Two of these rails, at the front and rear of a display robot's body, hand the body's weight over to the wheel frames on both sides; twelve are needed a year. From the rail's middle, 30 mm square corner posts are welded under it at 182 mm each way, and 30 mm square long rails meet its inner face at the same places. Further out hang the steel hangers of the wheel frames, 30 mm wide and 136 mm long, centred at 288 mm; one end plate closes rail and hanger together. The end panel is riveted to the outer face at 120 mm each way, and the deck to the top at 60 mm, with 3.2 mm rivets. A folded cap of 1.5 mm aluminium lies over both and takes the same rivets. Each hanger pushes up with as much as 280 N when someone leans on the robot, which works outdoors.

Square tube, 30 × 30 × 2 in S235, matches the posts and long rails, so every joint is a plain saw cut and a weld.

The length follows from the hangers: they end at 288 + 68 = 356 mm, so a 712 mm rail ends flush with them and one plate closes both.

The rail is most loaded just outside the corner post. There 280 N act 91 mm away, giving 25 N m and about 14 MPa. The rivet holes lie further in, away from this section.

The holes are 3.4 mm for 3.2 mm rivets, in one wall only: two in the outer face and two in the top. They are drilled after the frame is welded, with the cap as template, so that weld distortion can't put them out of line.

CAD program (CadQuery, mm):

```python
"""Cross rail. It lies along z, with its middle at the origin; +x is its outer face and +y its top."""

import cadquery as cq

RIVET_HOLE = 3.4
RAIL_W, RAIL_H, RAIL_WALL, RAIL_R = 30, 30, 2, 3
CROSS_L = 712
END_RIVETS = (-120, 120)
DECK_RIVETS = (-60, 60)


def rounded_bar(w, h, r):
    return cq.Workplane("XY").box(w, h, CROSS_L).edges("|Z").fillet(r)


def holes(plane, spots, d, depth):
    return cq.Workplane(plane).pushPoints(spots).circle(d / 2).extrude(-depth)


# local x of both planes runs along z
outer = cq.Plane(origin=(RAIL_W / 2, 0, 0), xDir=(0, 0, 1), normal=(1, 0, 0))
top = cq.Plane(origin=(0, RAIL_H / 2, 0), xDir=(0, 0, 1), normal=(0, 1, 0))

rail = (
    rounded_bar(RAIL_W, RAIL_H, RAIL_R)
    .cut(rounded_bar(RAIL_W - 2 * RAIL_WALL, RAIL_H - 2 * RAIL_WALL, RAIL_R - RAIL_WALL))
    .cut(holes(outer, [(z, 0) for z in END_RIVETS], RIVET_HOLE, RAIL_WALL))
    .cut(holes(top, [(z, 0) for z in DECK_RIVETS], RIVET_HOLE, RAIL_WALL))
)

result = rail
```
